- Carries the output of a robot joint's strain wave gear to the next link. 330 N m peak, turning or tipping; 120°/s.
- Datum: z = 0 at the link's face, z toward the gear.
- Link: rim Ø106 to Ø125 with sixteen V pockets, 1.5 mm deep, flanks 30° to the face; the one on +x is 4 mm wider. A V clamp with 30° flanks grips both rims, down to Ø119.
- Fixed seal ring: lip on Ø92, z = 10.8 to 15.5; its rim begins at Ø119.
- Roller bearing: bore 80, z = 16 to 32. Its retainer, bore 52, sits at z = 32.2 with sixteen M4 on Ø70.
- Gear cup: seat at z = 37, Ø52, bore 26; eight M8 on Ø40, 25 kN each; two Ø5 pins on Ø43.6 at 22.5° and 202.5°.
- Cable tube, Ø20, bonded on the axis, ends at z = 28.5.
- Greased inside. 8,000 a year.

Friction under the eight M8 screws carries the torque: 8 × 25 kN × 0.15 × 20 mm = 600 N m against 330. Such preload on a hub 10.5 mm thick wants steel threads, so the flange is 42CrMo4, which also gives the seal lip a steel track.

All seats are round about one axis, so it is turned from both sides, then drilled, tapped and given its teeth. A Ø25.97 pilot centres the gear cup; the pins only key it.

From the link's side I hollow it to Ø60. That leaves 10 mm of wall under the bearing and a web 6.3 mm thick out to the rim, which stays 0.5 mm clear of the seal ring.

The teeth stand 1.2 mm past the joint plane, and the face between them lies 0.2 mm behind it. So the flanks bear, not the faces, and the clamp pulls the link central without play.

CAD program (build123d, mm):

```python
"""Large output flange. The link's face, z = 0 in the brief, lies at z = -88.5 here; z points toward the gear in both."""

import math
from types import SimpleNamespace as Sizes
from build123d import *

PRESS = 0.02  # interference on diameter, of ground pins in reamed holes
SEAT = 0.01  # bearing seats, k5
PILOT = 0.03  # clearance of a spigot
SPIGOT_PLAY = 0.1  # of the wrist couplings, which go together by hand
SHIM_T = 0.2  # on each race of an output bearing, picked in steps of 0.02 to the measured seat: ring and retainer are screwed down solid, and pinch the race by one step at most
BOND = 0.05  # clearance of a bonded seat
LEAD_IN = 0.5
PITCH = {2.5: 0.45, 3: 0.5, 4: 0.7, 5: 0.8, 6: 1, 8: 1.25}
TAP_DRILL = {2.5: 2.05, 3: 2.5, 4: 3.3, 5: 4.2, 6: 5, 8: 6.8}
BAND_T = 1.7
FLANK = 30  # of clamp grooves and coupling teeth
TEETH, WIDE_TOOTH = 16, 4  # one tooth is wider and clocks the coupling
TOOTH_RELIEF = 0.2  # between the faces of a coupling, so that its flanks bear
SPIGOT_R = 38
SPIGOT_BORE_R = 32
COLLAR_SCREWS, DOWEL_R, DOWEL_D, DOWEL_L = 8, 35, 3, 8
BALL_W = 7
SEAL_W = 4
WAVE = Sizes(high=1.7, w=3, nested=3, bite=0.1)  # washers that preload the rotor's bearings by more than the gear's thrust and the rotor's weight
REAR_T = 4
REAR_LIP = 1.5
HUB_WALL = 3
STAR_RISE = 2.5
STAR_T = 2
LINING_T = 0.8
WASHER_T = 1
DISC_CONE = 0.4
SPIRAL = Sizes(t=0.5, wall=1.3, groove=0.4, spigot=0.8)  # retaining ring on the rotor's end, and the spigot of the encoder hub under it
ENCODER_T, ENCODER_GAP = 2.5, 1.4  # ring to board: 0.5 of air over the read head
ENCODER_HUB = Sizes(wall=3.4, high=6.5, screw_z=4, flat=0.4, flat_l=5, screw=4, tip=2)
BOARD_T = 1.6
LEAD_NOTCH = (7, 12)
BRIDGE_T = 1.5
RATIO, EFFICIENCY = 100, 0.75  # of the gears
CAM_NOSE = 5.5  # of a rotor shaft beyond the wave generator, for its circlip and the bore's seal


def module(**sizes):
    """A module's sizes, with the heights that follow from its stack of parts."""
    s = Sizes(**sizes)
    lift = round(s.motor.torque * RATIO * EFFICIENCY)
    s.rated = min(lift, s.gear.rated)  # N m that motor and gear give without end, for the gear's whole life
    s.amps = round(min(lift, s.gear.mean) / (RATIO * EFFICIENCY * s.motor.per_amp), 1)  # the controller holds a cycle's mean torque to the gear's limit
    s.peak_amps = round(s.peak / (RATIO * EFFICIENCY * s.motor.per_amp), 1)
    s.room_r = s.r - s.wall
    s.post_r = s.room_r - 4.5
    s.board_r = s.room_r - 0.5
    s.board_seat_r = s.room_r + 0.4
    s.way_r = s.board_r - LEAD_NOTCH[0] / 2
    s.pot_r = s.motor.od / 2 + s.pot_wall
    s.ear_r = s.pot_r + 1.5
    s.pot_bore_r = s.motor.od / 2 - s.motor.rim + 0.6  # as cast
    s.cam_d = s.ball.bore - 2
    s.hub_r = s.ball.od / 2 + HUB_WALL
    s.tail_d = s.ball.bore - 1
    s.z_roller = s.ring.recess - s.foot
    s.z_retainer = s.z_roller + s.roller.w
    s.z_outer_seat = s.z_roller - SHIM_T
    s.z_inner_seat = s.z_retainer + SHIM_T
    s.z_cup = s.z_retainer + s.retainer.t + 1
    s.z_ceiling = s.z_cup - s.flange.hub_t
    s.z_gear = s.z_cup + s.gear.length
    s.z_spline = s.z_gear - s.gear.w
    s.z_shoulder = s.z_spline + s.gear.screw + 6
    s.z_floor = s.z_retainer + 5 if s.coupling else s.z_shoulder
    s.z_nose = s.z_spline - CAM_NOSE
    s.z_front = s.z_gear + SEAL_W + WAVE.high
    s.z_hub = s.z_front + BALL_W
    s.z_drum = s.z_hub + 0.8
    s.z_stack = s.z_drum + s.motor.shoulder
    s.z_bulkhead = s.z_stack - s.motor.overhang - 1
    s.z_stack_top = s.z_stack + s.motor.stack
    s.z_pot = s.z_stack_top + s.motor.overhang + 1
    s.z_deck = s.z_pot + REAR_T
    s.z_rear = s.z_deck - REAR_LIP - BALL_W
    s.z_star = s.z_deck + STAR_RISE
    s.z_washer = s.z_star + STAR_T + LINING_T
    s.z_disc = s.z_washer + WASHER_T
    s.z_shim = s.z_disc + s.disc.t + DISC_CONE
    s.z_encoder = s.z_star + s.brake_l
    s.z_spiral = s.z_encoder + SPIRAL.spigot
    s.z_board = s.z_encoder + ENCODER_T + ENCODER_GAP
    s.z_parts = s.z_board + BOARD_T
    s.z_ring = s.z_parts + ENCODER_GAP
    s.z_tail = s.z_ring + ENCODER_HUB.high
    s.z_bridge = s.z_parts + s.standoff
    s.z_cap_seat = s.z_bridge + BRIDGE_T + s.cap_standoff
    return s


LARGE = module(
    name="Large", r=75.5, foot=82, band=13, rim=56, top=96, cap_edge=10, posts=(30, 90, 150, 210, 270, 330),
    wall=4.5, pot_wall=4, ears=(30, 90, 150, 210, 270, 330), cap_wall=3, standoff=16, cap_standoff=8, peak=330, speed=120,
    coupling=Sizes(bore=53, neck=59, crest=62.5, land=2.2, pocket=1.5, tooth=1.2, w=11.6, m=5, offset=67, seat=14, screw=25),
    ring=Sizes(r=72, t=5, rim=3.5, recess=9.5, circle=67, n=18, m=4, screw=12),
    roller=Sizes(bore=80, od=120, w=16, d=6, kn=42.1, grams=(402, 298)),
    flange=Sizes(shoulder=46, hollow=30, hub_t=10.5, seal_od=106),
    retainer=Sizes(r=45, t=4, circle=35, n=16, m=4, screw=12),
    gear=Sizes(size=32, rated=178, mean=281, od=110, w=14, length=37.8, pd=81.28, hatch=86, circle=50, m=5, screw=22, boss=52, boss_t=6.8, bore=26, boss_circle=20, boss_m=8, boss_screw=18, pin=(5, 12), pin_circle=21.8, grams=(445, 178, 230)),
    motor=Sizes(od=94, stack=30, overhang=5.5, gap_d=62, bore=47, shoulder=1.5, rim=2.2, torque=4.2, per_amp=0.21, wire="AWG18", paths=2, grams=(600, 220, 185)),
    ball=Sizes(bore=30, od=42, code="ball bearing 61806-2Z, 30 x 42 x 7", seal_od=37), wave=Sizes(t=0.4, waves=4, free=2, newtons=92), shaft_bore=22, cam_flat=0.8, cam_groove=26.6,
    tube=Sizes(od=20, bore=17, bush=23), encoders=(56, 56), magnet_bore=34, key_angle=161,
    pin_r=35.5, lining_od=47, circlip_t=1.5, brake_l=8.5, disc=Sizes(od=46.5, bore=29.4, t=0.7, free=1.85, newtons=310),  # on two linings of friction 0.35 it slips at 4.3 N m
    supply_amps=7.3, fuse=10, brake_angle=120, lead_angle=240, plugs={"J1": (46, 180), "J2": (53, 0), "J3": (53, 240), "J4": (54, 120)},
    motor_loop=24, slack=Sizes(axis=66, port=41, motor=78, brake=31))
SMALL = module(
    name="Small", r=45, foot=60, band=9, rim=35, top=64, cap_edge=8, posts=(60, 180, 300),
    wall=3, pot_wall=4, ears=(30, 150, 210, 330), cap_wall=2.3, standoff=12, cap_standoff=7, peak=54, speed=180, coupling=None,
    ring=Sizes(r=43.5, t=2.5, rim=0, recess=5.5, circle=40.8, n=8, m=2.5, screw=8),
    roller=Sizes(bore=60, od=76, w=8, d=3, kn=8.7, grams=(50, 40)),
    flange=Sizes(shoulder=32.5, hollow=22, hub_t=8, seal_od=71),
    retainer=Sizes(r=32.5, t=3, circle=26, n=6, m=3, screw=8),
    gear=Sizes(size=20, rated=52, mean=64, od=70, w=7.5, length=28.8, pd=50.8, hatch=55, circle=31, m=3, screw=12, boss=32, boss_t=4.3, bore=16, boss_circle=12, boss_m=5, boss_screw=14, pin=(3, 8), pin_circle=13.1, grams=(130, 56, 65)),
    motor=Sizes(od=60, stack=10, overhang=4.5, gap_d=43, bore=33, shoulder=1.5, rim=1.8, torque=0.5, per_amp=0.13, wire="AWG20", paths=1, grams=(68, 55, 45)),
    ball=Sizes(bore=20, od=32, code="ball bearing 61804-2Z, 20 x 32 x 7", seal_od=28), wave=Sizes(t=0.3, waves=3, free=2.4, newtons=38), shaft_bore=14, cam_flat=0.4, cam_groove=17,
    tube=Sizes(od=13, bore=10, bush=15), encoders=(34.5, 30), magnet_bore=22, key_angle=215,
    pin_r=25, lining_od=35, circlip_t=1.2, brake_l=6.6, disc=Sizes(od=34.6, bore=19.4, t=0.4, free=1.2, newtons=76),  # slips at 0.75 N m
    supply_amps=2.5, fuse=3, brake_angle=105, lead_angle=262, plugs={"J1": (27, 148), "J2": (24, 0), "J3": (25, 262), "J4": (29, 78)},
    motor_loop=22, slack=Sizes(axis=36, port=37, motor=65, brake=27))
CUP_SCREWS = 8
CUP_PINS = (22.5, 202.5)
ALONG_X = Rot(0, 90, 0)
FLIP = Rot(180, 0, 0)


def tan(angle):
    return math.tan(math.radians(angle))


def polar(r, angle, *z):
    return (r * math.cos(math.radians(angle)), r * math.sin(math.radians(angle)), *z)


def evenly(count, start=0):
    return [start + 360 * k / count for k in range(count)]


def chamfered(profile):
    """A closed outline of (r, z) corners; a third number chamfers that corner."""
    points = []
    for k, (r, z, *cut) in enumerate(profile):
        if not cut:
            points.append((r, z))
            continue
        for other in (profile[k - 1], profile[(k + 1) % len(profile)]):
            share = cut[0] / math.dist((r, z), other[:2])
            points.append((r + (other[0] - r) * share, z + (other[1] - z) * share))
    return points


def half_section(profile, plane=Plane.XZ, blends=()):
    """The sketch of a turned shape: about z, or about x on Plane.ZX. blends: corners, each with its radius."""
    with BuildSketch(plane) as section:
        with BuildLine():
            Polyline(*chamfered(profile), close=True)
        make_face()
        for corner, radius in blends:
            fillet(section.vertices().sort_by_distance((*corner, 0))[0], radius)
    return section.sketch


def ring_profile(bore, od, low, high, edge=0):
    cut = (edge,) if edge else ()
    return [(bore / 2, low, *cut), (od / 2, low, *cut), (od / 2, high, *cut), (bore / 2, high, *cut)]


def turned(profile):
    with BuildPart() as piece:
        revolve(half_section(profile), Axis.Z)
    return piece.part


def hole(at, along, d, depth, **more):
    """A drilled hole; depth is that of its full diameter."""
    return dict(at=tuple(at), along=tuple(along), d=d, depth=depth, **more)


def tapped(at, along, m, engaged):
    """A tapped hole for a screw that goes in so far, or through a wall so thick."""
    thread = round(engaged + 2 * PITCH[m], 1)
    return hole(at, along, TAP_DRILL[m], round(thread + 1.7 * PITCH[m], 1), tap=m, tap_depth=thread)


def reamed(at, along, d, depth):
    return hole(at, along, round(d - 0.2, 1), depth, ream=d)


def drilled(holes):
    """What the drills, taps, reamers and countersinks take away."""
    tools = []
    for h in holes:
        r, depth = h.get("ream", h["d"]) / 2, h["depth"]
        side = [(r, 0), (r, depth)]
        if "tap" in h:
            side = [(h["tap"] / 2, 0), (h["tap"] / 2, h["tap_depth"]), (r, h["tap_depth"]), (r, depth)]
        if "countersink" in h:
            side = [(h["countersink"] / 2, 0), (side[0][0], h["countersink"] / 2 - side[0][0]), *side[1:]]
        point = 0 if h.get("flat") else h["d"] / 2 / tan(59)
        tools.append(Plane(h["at"], z_dir=h["along"]).location * turned([(0, 0), *side, (0, depth + point)]))
    return tools


def wedges(c, plane, height):
    """The V-shaped teeth or pockets of a coupling, from the plane of its face; the wide one lies along its x."""
    bars, root = [], TOOTH_RELIEF / tan(FLANK)
    for k, angle in enumerate(evenly(TEETH)):
        foot = c.pocket / tan(FLANK) + (WIDE_TOOTH / 2 if k == 0 else 0)
        tip = foot - height / tan(FLANK)
        corners = [(-foot - root, -TOOTH_RELIEF), (foot + root, -TOOTH_RELIEF), *([(tip, height), (-tip, height)] if tip > 0.01 else [(0, height)])]
        with BuildPart() as bar:
            with BuildSketch(Plane.YZ.offset(c.bore - 2)):
                Polygon(*corners, align=None)
            extrude(amount=c.crest - c.bore + 4)
            if height < c.pocket:
                revolve(half_section(ring_profile(2 * c.bore, 2 * c.crest, -1, 3)), Axis.Z, mode=Mode.INTERSECT)
        bars.append(plane.location * Rot(0, 0, angle) * bar.part)
    return bars


def v_rim(s, shoulder, way):
    """The outside of a coupling rim, from the shoulder to the face that meets the other rim."""
    c, face = s.coupling, shoulder + way * s.band / 2
    root = c.land + (c.crest - c.neck) * tan(FLANK)
    return [(c.neck, shoulder), (c.neck, face - way * root), (c.crest, face - way * c.land), (c.crest, face)]


def collar_screw_places(frame):
    """Frame: on the seat of a wrist coupling, z toward the collar's mouth, x toward the dowel."""
    return [frame * Rot(0, 0, a) * Pos(SMALL.r - BAND_T, 0, SMALL.band / 2) * ALONG_X for a in evenly(COLLAR_SCREWS, 180 / COLLAR_SCREWS)]


def spot(frame, x=0, y=0, z=0):
    return [round(v, 4) for v in (frame * Pos(x, y, z)).position]


def way(frame, x=0, y=0, z=0):
    return [round(v, 7) for v in (frame * Pos(x, y, z)).position - frame.position]


def spigot_holes(frame):
    inset = SMALL.r - BAND_T - SPIGOT_R
    threads = [tapped(spot(p, z=-inset), way(p, z=-1), 3, SPIGOT_R - SPIGOT_BORE_R) for p in collar_screw_places(frame)]
    return [*threads, reamed(spot(frame, DOWEL_R), way(frame, z=1), DOWEL_D - PRESS, DOWEL_L / 2 + 1)]


def output_flange_profile(s, teeth=-TOOTH_RELIEF):
    f, seat, tube = s.flange, (s.roller.bore + SEAT) / 2, (s.tube.od + BOND) / 2
    if s.coupling:
        c, face = s.coupling, -s.foot - s.band / 2
        web_top = s.z_outer_seat - s.ring.t - 0.5
        joint = [(f.hollow, face + 4, 1), (c.bore, face + 4), (c.bore, face - teeth), (c.crest, face - teeth), *v_rim(s, -s.foot, -1)[2:0:-1], (c.neck, web_top, LEAD_IN), (f.shoulder, web_top)]
    else:
        face, r = -s.foot - s.band, SPIGOT_R - SPIGOT_PLAY / 2
        joint = [(f.hollow, face + 14), (SPIGOT_BORE_R - 4, face + 6.5), (SPIGOT_BORE_R, face + 6.5), (SPIGOT_BORE_R, face, 0.3), (r, face, LEAD_IN), (r, face + s.band), (f.shoulder, face + s.band + 2.5)]
    pilot = (s.gear.bore - PILOT) / 2
    return [(s.tube.bore / 2, s.z_ceiling, LEAD_IN), (f.hollow, s.z_ceiling), *joint, (f.shoulder, s.z_roller, 0.3), (seat, s.z_roller), (seat, s.z_inner_seat, LEAD_IN),
            ((s.gear.boss - PILOT) / 2, s.z_inner_seat), ((s.gear.boss - PILOT) / 2, s.z_cup, LEAD_IN), (pilot, s.z_cup), (pilot, s.z_cup + 3, 0.3),
            (tube, s.z_cup + 3, 0.3), (tube, s.z_ceiling + 2), (s.tube.bore / 2, s.z_ceiling + 2)]


def output_flange_holes(s):
    cup = [tapped(polar(s.gear.boss_circle, a, s.z_cup), (0, 0, -1), s.gear.boss_m, s.flange.hub_t) for a in evenly(CUP_SCREWS)]
    pins = [reamed(polar(s.gear.pin_circle, a, s.z_cup), (0, 0, -1), s.gear.pin[0] - PRESS, s.gear.pin[1] / 2 + 1) for a in CUP_PINS]
    return cup + pins + [tapped(polar(s.retainer.circle, a, s.z_inner_seat), (0, 0, -1), s.retainer.m, s.retainer.screw - s.retainer.t) for a in evenly(s.retainer.n)]


s = LARGE

with BuildPart() as flange:
    revolve(half_section(output_flange_profile(s)), Axis.Z)
    if s.coupling:
        add(wedges(s.coupling, Plane(Pos(0, 0, -s.foot - s.band / 2) * FLIP), s.coupling.tooth))
    else:
        add(drilled(spigot_holes(Pos(0, 0, -s.foot - s.band))), mode=Mode.SUBTRACT)
    add(drilled(output_flange_holes(s)), mode=Mode.SUBTRACT)

result = flange.part
```
